Design the fixed core of a hand-operated tool coupling. It bolts to a robot wrist and holds six 6 mm lock balls. Heights are from the wrist's face.

- **Wrist:** ISO 9409-1-40-4-M6, 6 mm locating hole at (0, 20), 25 mm recess kept open for contacts.
- **Tool:** a 54 mm boss enters down to 8 mm, recessed for the heads of the wrist bolts, which stand to 9 mm, and of the shoulder screws. The tool seats at 19 mm. It must enter at one angle only, and has a groove for a 4 mm pin at 105 degrees, height 11.
- **Balls:** height 13, at 27 degrees and every 60. Locked, their centres are at radius 28.7; they move out 1.35 mm, and must not fall out with the tool off.
- **Sleeve:** slides outside, smallest bore 62.9 mm, and must not come off toward the tool.
- **Other parts:** four M2 shoulder screws on a 42 mm circle, from -18 degrees; an end ring held by M2 screws at radius 29, on the axes.

Worst pull on the tool: 200 N, 61 mm off the axis. 300 couplings are made a year.

The part is a cup: a floor on the wrist and a wall that carries the balls. I turn it from 303 stainless, which machines well and needs no coating. It stays soft, so the ball holes must be watched for bruising under the tilt load.

The floor is 3 mm thick, so M6 × 10 bolts put 7 mm into the wrist. It also holds the M2 threads for the shoulder screws and a pressed 6 mm dowel.

The 54.1 mm bore leaves the boss 0.1 mm of play, and a flared mouth 1.5 mm deep leads a tilted tool in. With 62.5 mm outside, the wall is 4.2 mm thick.

Each ball hole is 6.1 mm wide from outside and ends in a 5.6 mm lip, so a ball can reach the boss but not drop through. The holes are drilled in an indexing jig, with one for the pressed 4 mm clocking pin.

A 65 mm rim at the seat stops the sleeve and widens the tool's footing.

The part in FreeCAD (millimetres):

```python
"""Ball retainer. The wrist's face is at z = 4, so heights here are 4 more than in the brief."""

import math
import FreeCAD as App
import Part
from FreeCAD import Vector

LEAD_IN = 0.5
M2 = (2, 0.4, 1.6, 2.4)
M6 = (6, 1, 5, 6.6)
M2_TAPPED = 4
M2_DRILLED = 5
RING_T = 4
WRIST_PCD = 40
WRIST_RECESS_D = 25
WRIST_PIN = (0, WRIST_PCD / 2)
WRIST_PIN_PRESS = 5.98
RING_SCREW_R = 29
BOSS_Z = 12
BOSS_H = 9.5
PEDESTAL_H = 1.5
PEDESTAL_Z = BOSS_Z + BOSS_H
SEAT_Z = PEDESTAL_Z + PEDESTAL_H
BALL_D = 6
BALLS = 6
BALL_Z = 17
BALL_TURN = 27
RETAINER_D, RETAINER_BORE, RETAINER_FLOOR, RIM_D, RIM_H, FLARE_D, FLARE_H = 62.5, 54.1, 7, 65, 1, 55.7, 1.5
BALL_HOLE_D, BALL_HOLE_DEPTH, BALL_LIP_D = 6.1, 3.9, 5.6  # the lip keeps each ball in its hole
KEY_L = 6
KEY_Z = 15
KEY_TURN = 105
KEY_PRESS = 3.98
GUIDE_R = 21
GUIDE_TURN = -18

UP = Vector(0, 0, 1)


def circle_of(radius, count, start=0):
    """Evenly spaced points on a circle about the tool's axis."""
    return [(radius * math.cos(a), radius * math.sin(a)) for a in (math.radians(start + 360 * k / count) for k in range(count))]


def slope(degrees):
    return math.tan(math.radians(degrees))


WRIST_BOLTS = circle_of(WRIST_PCD / 2, 4, 45)
GUIDES, RING_SCREWS = circle_of(GUIDE_R, 4, GUIDE_TURN), circle_of(RING_SCREW_R, 4)
RADIAL = [Vector(x, y, 0) for x, y in circle_of(1, BALLS, BALL_TURN)]
KEY_WAY = Vector(*circle_of(1, 1, KEY_TURN)[0], 0)


def turned(points):
    """A turned shape, from its (radius, height) corners."""
    corners = [Vector(x, 0, z) for x, z in points]
    section = Part.Face(Part.makePolygon(corners + corners[:1]))
    return section.revolve(Vector(0, 0, 0), UP, 360)


def round_the_rim(radius, z):
    """One place for each ball, looking outward."""
    return [App.Placement(Vector(radius * way.x, radius * way.y, z), App.Rotation(UP, way)) for way in RADIAL]


def tapped(thread, depth, drilled, x, y, z):
    """A tapped hole, from z upward."""
    thread_hole = Part.makeCylinder(thread[0] / 2, depth, Vector(x, y, z))
    return thread_hole.fuse(Part.makeCylinder(thread[2] / 2, drilled, Vector(x, y, z)))


def drilled_hole(d, depth, angle=118):
    """A drilled hole with its point, from z = 0 downward."""
    return turned([(0, 0), (d / 2, 0), (d / 2, -depth), (0, -depth - d / 2 / slope(angle / 2))])


def through_hole(d, x, y):
    return Part.makeCylinder(d / 2, SEAT_Z, Vector(x, y, 0))


r, bore, hole, rim = RETAINER_D / 2, RETAINER_BORE / 2, WRIST_RECESS_D / 2, RIM_D / 2
retainer = turned([(hole, RING_T), (r - LEAD_IN, RING_T), (r, RING_T + LEAD_IN), (r, SEAT_Z - RIM_H), (rim, SEAT_Z - RIM_H), (rim, SEAT_Z),
                   (FLARE_D / 2, SEAT_Z), (bore, SEAT_Z - FLARE_H), (bore, RETAINER_FLOOR), (hole, RETAINER_FLOOR)])

for place in round_the_rim(r, BALL_Z):
    retainer = retainer.cut(drilled_hole(BALL_HOLE_D, BALL_HOLE_DEPTH).transformed(place.toMatrix()))
    lip = Part.makeCylinder(BALL_LIP_D / 2, BALL_D, Vector(0, 0, -BALL_D))
    retainer = retainer.cut(lip.transformed(place.toMatrix()))

holes = [through_hole(WRIST_PIN_PRESS, *WRIST_PIN)]
holes += [through_hole(M6[3], x, y) for x, y in WRIST_BOLTS]
holes += [through_hole(M2[0], x, y) for x, y in GUIDES]
holes.append(Part.makeCylinder(KEY_PRESS / 2, KEY_L, Vector(r * KEY_WAY.x, r * KEY_WAY.y, KEY_Z), Vector(-KEY_WAY.x, -KEY_WAY.y, 0)))
holes += [tapped(M2, M2_TAPPED, M2_DRILLED, x, y, RING_T) for x, y in RING_SCREWS]
for tool in holes:
    retainer = retainer.cut(tool)

result = retainer.removeSplitter()
Part.show(result)
```
